- Brings light from a lamp on a circuit board to the top of a push button, and carries the button's return spring
- Datum: top face of the button, depths downward, mm
- Slot in the button: 13 × 4.6 with round ends; underside of the button's roof at 1.5
- Spring: 5.2 inside, 6 outside, seat at 11.9, about 9 long when fitted; pushes up with 0.5 to 0.7 N
- The seat has a hole of 4 diameter to pass through
- Board surface at 30, lamp on the same axis
- The button moves down 1.1; stay at least 1 clear of the board then
- Yearly need: 50,000

The light has to travel almost 30 mm through a 4 mm hole, so the part is one piece from lamp to surface. Polycarbonate passes light well and is tough enough for a press fit, and injection moulding gives the shape in one shot.

The head fills the slot and is 0.03 mm larger all round, so it presses in without glue. Under it a flange 0.9 mm wider all round than the slot bears on the button's roof. The spring pushes on the flange's underside, which keeps the guide seated.

The rod tapers with the draft from 3.4 mm at the head to 2.8 mm at the tip. It clears both the spring and the hole. Its tip stands 2.4 mm above the board at rest and 1.3 mm with the button pressed.

The model, in build123d:

```python
"""Light guide. z points up: the button's top face, the brief's datum, is at z = 80, and the guide's axis at x = 0, y = -83.5."""

import math
from build123d import *

DRAFT = 0.7
BUTTON_Y = -83.5
BUTTON_TOP = 80
LIGHT = (13, 4.6)
LIGHT_FLANGE = BUTTON_TOP - 2.7
BOARD_Z = 48.4
BOARD_T = 1.6
BOARD_TOP = BOARD_Z + BOARD_T


def lean(length, draft=DRAFT):
    return abs(length) * math.tan(math.radians(draft))


def post(x, y, root, tip, d, draft=DRAFT):
    """A boss or a cored hole along z: d at its tip, wider by the draft at its root."""
    plane = Plane((x, y, root), x_dir=(1, 0, 0), z_dir=(0, 0, tip - root))
    if not draft:
        return Solid.make_cylinder(d / 2, abs(tip - root), plane)
    return Solid.make_cone(d / 2 + lean(tip - root, draft), d / 2, abs(tip - root), plane)


def frame(x0, x1, y0, y1, z, r=0, grow=0):
    """A rectangle at height z; r is its corner radius, or (front, rear)."""
    (x0, x1), (y0, y1) = sorted((x0, x1)), sorted((y0, y1))
    wire = Wire.make_polygon([(x0 - grow, y0 - grow, z), (x1 + grow, y0 - grow, z), (x1 + grow, y1 + grow, z), (x0 - grow, y1 + grow, z)])
    face = Face(wire)
    for radius, y in zip(r if isinstance(r, tuple) else (r, r), (y0 - grow, y1 + grow)):
        if radius:
            face = face.fillet_2d(radius + grow, [v for v in face.vertices() if abs(v.Y - y) < 1e-6])
    return face.outer_wire()


def block(x0, x1, y0, y1, root, tip, r=0, draft=DRAFT, grow=0):
    """A rib, pad or pocket along z: of these sizes at its tip, wider by the draft at its root."""
    if not draft:
        return Solid.extrude(Face(frame(x0, x1, y0, y1, root, r, grow)), (0, 0, tip - root))
    return Solid.make_loft([frame(x0, x1, y0, y1, root, r, grow + lean(tip - root, draft)), frame(x0, x1, y0, y1, tip, r, grow)], ruled=True)


def light_slot(z0, z1, grow=0):
    return block(-LIGHT[0] / 2, LIGHT[0] / 2, BUTTON_Y - LIGHT[1] / 2, BUTTON_Y + LIGHT[1] / 2, z0, z1, LIGHT[1] / 2 - 0.05, 0, grow)


with BuildPart() as guide:
    add(light_slot(BUTTON_TOP - 2, BUTTON_TOP, 0.03))
    add(light_slot(LIGHT_FLANGE, BUTTON_TOP - 1.5, 0.9))  # flange and rod down to the lamp
    add(post(0, BUTTON_Y, BUTTON_TOP - 2, BOARD_TOP + 2.4, 2.8))

result = guide.part
```
